Needed: 9,000 a year, to carry the output of a robot's wrist gear into the next link.

z runs from the face that seats in that link toward the gear; mm.

1. Link: bore Ø55 × 7 deep, wall 3. Six radial M3 × 8 countersunk screws at z 3.5, first at 30°.
2. Gear: ring Ø42.96 with its face at z 8, to be centred. Six M2.5 × 16 screws, class 12.9, on Ø35, first at 0°, enter from z 0. They pass 5 mm of ring, then meet 7 mm of thread. Heads must not stand out past z 0.
3. A fixed ring of Ø54 bore begins at z 7.2.
4. Shaft seal Ø19 × 3, from z 5 to 8.
5. Wire tube: end Ø9.03, pressed in from z 5 to 0; its shoulder rests at z 5.
6. Torque: 12 N m peak, 14 N m when the brake slips.

Fourteen newton metres must pass from gear to link through small screws. Six M2.5 screws at about 2.6 kN hold 6 × 2,600 × 0.15 × 0.0175 = 41 N m by friction.

That preload picks the material. Each head presses on 9.3 mm², which is 280 MPa. That is about the yield strength of 6061-T6, but well below that of 7075-T6.

All the seats share one axis, so the flange is turned, then drilled and tapped:

- A Ø54.96 spigot, 7 mm long, fits the link with 0.04 mm of play.
- Beyond it the part steps in to Ø47, clear of the fixed ring.
- A rim 1.5 mm high centres the gear's ring in a Ø43 recess.
- Head recesses 2.7 mm deep sink the 2.5 mm heads.
- The radial M3 threads lie midway between these recesses, so the holes do not meet.

The part in build123d (millimetres):

```python
"""Small output flange."""

from dataclasses import dataclass
from math import cos, radians, sin
from build123d import *

PITCH = {2: 0.4, 2.5: 0.45, 3: 0.5, 4: 0.7, 6: 1.0}
CLEARANCE = {2: 2.4, 2.5: 2.9, 3: 3.4, 4: 4.5, 6: 6.6}
CAP_HEAD = {2: 3.8, 2.5: 4.5, 3: 5.5, 4: 7, 6: 10}  # ISO 4762
TAP_RUN_OUT = 2  # pitches of core hole under a thread
LEAD_IN = 0.5
SLIP = 0.04  # play of pilots and bonded seats, on the diameter
BAND_SEAT = 1  # depth under the outside
BAND_STRETCH = 0.015  # share by which the rubber band over the radial screws is moulded under size
LIP_WALL = 3
SEAM_GAP = 1  # lip to the next housing, filled by the wear ring
SCREW_SINK = 0.2
ROOM_WALL = 3
STATOR_WALL = 2.5  # to the bus plug's way
SHAFT_NOSE = 13
SEAL_WIDTH, SEAL_WALL, SEAL_LEDGE = 3, 3, 1
TUBE_SEAT = 9
REAR_BEARING = ("6802", 24, 5)  # name, outside, width; clearance C3, as both its rings are pressed
PRELOADS = {24: (23.6, 19.5, 0.3, 35, 1), 32: (31.6, 26.4, 0.4, 50, 1.6)}  # wave washers by bearing: outside, bore, strip, newtons, working height
PILOT = 1.5
PLATE_T = 10
PLATE_PILOT = 2.3
WINDING_GAP = 0.6
FRICTION_T = 2
STAR_T = 1.5
FRICTION_WASHER_T = 1
WAVE_T = 1.5
SHIM_T = 0.5
MOTOR_RING_T = 2.5
OUTPUT_RING_T = 1.5
RING_GAP, READER_CHIP_T = 0.4, 0.9
MOTOR_SHIM_T = 0.5
OUTPUT_SHIM_T = 1
RING_HUB_H = 4.2
SOLENOID_ANGLE = 120
POST_L = 8
CAP_POST_L = 5
BOARD_T = 1.6
GUARD_T = 1.5
READER_POST_L = 5


@dataclass(frozen=True)
class Size:
    """A joint module. Its axis is Z, with the output below and the cap above; its port points along X through the origin."""
    name: str
    r: float  # housing
    out: float  # origin to the housing's output end
    port: float  # origin to the port's shoulder
    blend: float
    rim: float  # height of the sloping rim on the axis
    slope: float
    top: float  # crown of the cap
    crown: tuple  # its middle toward the port, and its radius
    edge: float  # radius of the cap's shoulder
    band: float
    seam_m: float  # seam screws: thread, length, count
    seam_l: float
    seam_n: int
    frame: int  # strain wave gear with its crossed roller bearing
    gear_nm: tuple  # rated, repeated peak and momentary torque
    gear_d: float
    gear_l: float
    gear_pcd: float
    gear_m: float
    gear_n: int
    gear_screw_l: float
    race_l: float
    brim: float
    spline_d: float
    spline_l: float
    spline_pcd: float
    spline_screw_l: float
    bearing: tuple  # front bearing of the motor shaft
    motor_d: float  # frameless motor
    stack: float
    winding: float
    gap_d: float
    rotor_bore: float
    slots: int
    brake_spring: tuple  # turns, strip and newtons; the brakes slip at 68, 35 and 14 N m, about twice what weight and payload ask
    pin_r: float  # brake pin
    guard_r: float
    way_w: float  # the bus plug's way from the port to the board: width, the funnel's mouth, and its floor above the port's axis
    mouth_r: float
    funnel_z: float
    sockets: tuple  # middle and turn of the drive board's sockets: bus by the tube, bus by the port, motor, brake, encoder, slip ring
    capacitors: tuple  # middles of the bridge's bulk capacitors
    amps: float  # from the bus at rated torque and full speed, with losses
    rated: float  # N m
    peak: float
    speed: float  # degrees a second

    # radii
    lip_r = property(lambda s: s.r - BAND_SEAT)
    band_r = property(lambda s: s.lip_r * (1 - BAND_STRETCH))
    spigot_r = property(lambda s: s.lip_r - LIP_WALL)
    room_r = property(lambda s: s.r - ROOM_WALL)
    plate_r = property(lambda s: s.room_r - 0.5)
    board_r = property(lambda s: s.room_r - 0.7)
    post_r = property(lambda s: s.r - 7)
    star_r = property(lambda s: s.pin_r + 1)
    recess_r = property(lambda s: s.star_r + 0.7)
    tooth_r = property(lambda s: s.frame * 2.54 / 2)
    way_r = property(lambda s: s.motor_d / 2 + STATOR_WALL)
    notch_r = property(lambda s: s.r - 8.5)
    # along a seam, from the port's shoulder
    lip = property(lambda s: s.band - SEAM_GAP)
    seam_z = property(lambda s: s.lip / 2)
    reach = property(lambda s: s.out + s.band)
    # heights on the axis
    z_web = property(lambda s: s.gear_l - s.out)
    z_seat = property(lambda s: s.z_web + SEAL_WIDTH + SEAL_LEDGE)
    z_floor = property(lambda s: s.z_seat + s.bearing[2])
    z_bearing = property(lambda s: s.z_seat + PRELOADS[s.bearing[1]][4])
    z_shoulder = property(lambda s: s.z_bearing + s.bearing[2])
    z_stack = property(lambda s: s.z_floor + WINDING_GAP + s.winding)
    z_plate = property(lambda s: s.z_stack + s.stack + s.winding + WINDING_GAP + PLATE_PILOT)
    z_star = property(lambda s: s.z_plate + REAR_BEARING[2] + FRICTION_T)
    z_flat = property(lambda s: s.z_star + STAR_T / 2)
    z_wave = property(lambda s: s.z_star + STAR_T + FRICTION_WASHER_T)
    z_clip = property(lambda s: s.z_wave + WAVE_T + SHIM_T)
    z_ring = property(lambda s: s.z_board - READER_CHIP_T - RING_GAP - MOTOR_RING_T)
    z_ring_seat = property(lambda s: s.z_ring - MOTOR_SHIM_T)
    z_deck = property(lambda s: s.z_plate + PLATE_T)
    z_board = property(lambda s: s.z_deck + POST_L)
    z_guard = property(lambda s: s.z_board + BOARD_T + POST_L)
    z_reader = property(lambda s: s.z_board + BOARD_T + READER_POST_L)
    z_output_ring = property(lambda s: s.z_reader - READER_CHIP_T - RING_GAP - OUTPUT_RING_T)
    z_output_seat = property(lambda s: s.z_output_ring - OUTPUT_SHIM_T)
    z_tube = property(lambda s: s.z_output_ring + RING_HUB_H - 0.2)
    z_boss = property(lambda s: s.z_guard + GUARD_T + CAP_POST_L)
    # frames
    port_plane = property(lambda s: Plane((s.port, 0, 0), x_dir=(0, 0, 1), z_dir=(1, 0, 0)))
    rim_plane = property(lambda s: Plane(Location((0, 0, s.rim), (0, -s.slope, 0))))
    solenoid = property(lambda s: Rot(0, 0, SOLENOID_ANGLE) * Pos(s.pin_r, 0, s.z_deck))


SMALL = Size("Small", r=31.5, out=41.35, port=36, blend=4.4, rim=28.5, slope=15, top=47, crown=(6, 140), edge=6, band=8, seam_m=3, seam_l=8, seam_n=6,
             frame=11, gear_nm=(6, 12, 25), gear_d=56, gear_l=17, gear_pcd=50, gear_m=2.5, gear_n=6, gear_screw_l=18, race_l=9, brim=2,
             spline_d=43, spline_l=5, spline_pcd=35, spline_screw_l=16, bearing=REAR_BEARING,
             motor_d=40, stack=8, winding=3.6, gap_d=25.5, rotor_bore=17, slots=12, brake_spring=(1, 0.28, 50), pin_r=20, guard_r=11.5,
             way_w=14, mouth_r=21, funnel_z=0,
             sockets=((16, -8.5, 62), (16, 8.5, 118), (-0.5, -18, 0), (-19.5, 13, 120), (-10.3, -19, 0), (20.5, -12.8, 60)),
             capacitors=((0, 22.5),), amps=1.5, rated=6, peak=12, speed=360)
DOWN = (Align.CENTER, Align.CENTER, Align.MAX)
FLIP = Rot(180, 0, 0)


def polar(r, angle):
    return r * cos(radians(angle)), r * sin(radians(angle))


def half_section(*corners):
    """The sketch of a turned piece: corners (r, z), or (r, z, size) for a chamfer, or (r, z, -size) for a fillet."""
    with BuildSketch(Plane.XZ) as sketch:
        with BuildLine():
            Polyline([corner[:2] for corner in corners], close=True)
        make_face()
        for r, z, size in (corner for corner in corners if len(corner) == 3):
            vertex = sketch.vertices().sort_by_distance((r, z, 0))[0]
            if size > 0:
                chamfer(vertex, size)
            else:
                fillet(vertex, -size)
    return sketch.sketch


def blind_hole(d, depth):
    Cylinder(d / 2, depth, align=DOWN, mode=Mode.SUBTRACT)


def tapped_hole(d, depth):
    blind_hole(d, depth)
    blind_hole(d - PITCH[d], depth + TAP_RUN_OUT * PITCH[d])


def bolt_circle(pcd, count, z=0, start=0):
    return [Pos(*polar(pcd / 2, start + 360 * k / count), z) for k in range(count)]


def radial(r, z, count=1, start=0):
    """Places round a cylinder, with Z pointing outward."""
    return [Rot(0, 0, start + 360 * k / count) * Pos(r, 0, z) * Rot(0, 90, 0) for k in range(count)]


def seam_places(s, r):
    return radial(r, s.seam_z, s.seam_n, 180 / s.seam_n)


def flipped(places):
    return [place * FLIP for place in places]


def seam_thread(s):
    return s.seam_l - LIP_WALL + 1.3


s = SMALL

r, pilot_r, seal_r = s.spigot_r - SLIP / 2, s.spline_d / 2, SHAFT_NOSE / 2 + SEAL_WALL
with BuildPart() as part:
    revolve(half_section((TUBE_SEAT / 2, 0), (r, 0, LEAD_IN), (r, s.lip), (pilot_r + 2, s.lip), (pilot_r + 2, s.band + PILOT),
                         (pilot_r, s.band + PILOT, LEAD_IN), (pilot_r, s.band), (seal_r, s.band, LEAD_IN), (seal_r, s.band - SEAL_WIDTH),
                         (TUBE_SEAT / 2, s.band - SEAL_WIDTH)), Axis.Z)
    with Locations(flipped(bolt_circle(s.spline_pcd, s.seam_n))):
        Hole(CLEARANCE[s.gear_m] / 2)
        blind_hole(CAP_HEAD[s.gear_m] + 0.5, s.gear_m + SCREW_SINK)
    with Locations(seam_places(s, s.spigot_r)):
        tapped_hole(s.seam_m, seam_thread(s))

result = part.part
```
